Inside a hand bell, one piece has to carry the clapper and also anchor the rod that clamps bell and handle together. Zero is the underside of a disc spring, 16 mm across with an 8.2 mm hole, which your piece pushes upward with 410 N.

Above zero come the spring to 0.7 mm, the bell's crown to 4.7 mm with an 8.1 mm hole, and the handle's 8.2 mm socket to 14.7 mm. Crown and handle must be centred on each other. The M4 rod comes down the axis to 6.2 mm and is locked in for good.

Below, a ring of 2 mm wire, 11 mm inside, hangs with its centre 12.7 mm down and must rock freely both ways. When the bell stands on a table, the clapper rises to 10.3 mm below zero. The recess round the spring is 17 mm wide and reaches 1.8 mm down. A child may tug the clapper with 20 N. The piece must be held from below while the rod is tightened. 5,000 a year.

One turned piece can do both jobs: spigot above, collar in the middle, flat eye below. The spigot is 8 mm across and 13.5 mm long, so it passes through spring and crown and 8.8 mm into the handle, 1.2 mm short of the socket's floor. Its M4 thread is 8.4 mm deep and takes 7.3 mm of rod, with 2 mm of brass round it.

The 12 mm collar bears on the spring's inner edge and fits in the recess. It is 1.5 mm thick.

The eye ends 9.3 mm down, 1 mm clear of the risen clapper. Its 4 mm hole is centred 5.3 mm down, which hangs the ring at the right height. Countersinks from both sides leave a 1 mm land, so the wire rocks without catching. The eye is 2.5 mm thick, and its flats give a hold while the rod is tightened.

It is free-cutting brass bar, turned and tapped, then milled, drilled, tumbled and nickel plated.

CAD program (CadQuery, mm):

```python
"""Hanger."""

import cadquery as cq

THREAD_D = 4
TAP_DRILL_D = 3.3
TAP_DEPTH, DRILL_DEPTH, DRILL_POINT, LEAD_IN = 8.4, 10.4, 1, 0.2
SPIGOT_D, SPIGOT_L, SPIGOT_CHAMFER = 8, 13.5, 0.5  # centres washer, crown and handle
FLANGE_D, FLANGE_T = 12, 1.5
LUG_D, LUG_T, LUG_DROP = 8, 2.5, 5.3  # the flat eye, and its middle below the seat
LUG_HOLE_D, LUG_LAND = 4, 1  # countersunk from both sides, so that the link rocks freely
LUG_SINK_D = LUG_HOLE_D + LUG_T - LUG_LAND


def tapped_hole():
    return (
        cq.Workplane("XZ", origin=(0, 0, SPIGOT_L))
        .polyline([
            (0, 0),
            (THREAD_D / 2 + LEAD_IN, 0),
            (THREAD_D / 2, -LEAD_IN),
            (THREAD_D / 2, -TAP_DEPTH),
            (TAP_DRILL_D / 2, -TAP_DEPTH),
            (TAP_DRILL_D / 2, -DRILL_DEPTH),
            (0, -DRILL_DEPTH - DRILL_POINT),
        ])
        .close()
        .revolve(360, (0, 0), (0, 1))
    )


hanger = (
    cq.Workplane("XZ")
    .moveTo(0, SPIGOT_L)
    .lineTo(SPIGOT_D / 2 - SPIGOT_CHAMFER, SPIGOT_L)
    .lineTo(SPIGOT_D / 2, SPIGOT_L - SPIGOT_CHAMFER)
    .lineTo(SPIGOT_D / 2, 0)
    .lineTo(FLANGE_D / 2, 0)
    .lineTo(FLANGE_D / 2, -FLANGE_T)
    .lineTo(LUG_D / 2, -FLANGE_T)
    .lineTo(LUG_D / 2, -LUG_DROP)
    .tangentArcPoint((0, -LUG_DROP - LUG_D / 2), relative=False)
    .close()
    .revolve(360, (0, 0), (0, 1))
    .cut(tapped_hole())
)

lug_sides = (
    cq.Workplane("XY", origin=(0, 0, -FLANGE_T))
    .rarray(LUG_T + FLANGE_D, 1, 2, 1)
    .rect(FLANGE_D, FLANGE_D)
    .extrude(-LUG_DROP - LUG_D / 2)
)
hanger = hanger.cut(lug_sides)

for side in (1, -1):
    lug_face = cq.Plane((side * LUG_T / 2, 0, -LUG_DROP), (0, 1, 0), (side, 0, 0))
    hanger = hanger.copyWorkplane(cq.Workplane(lug_face)).cskHole(LUG_HOLE_D, LUG_SINK_D, 90)

result = hanger
```
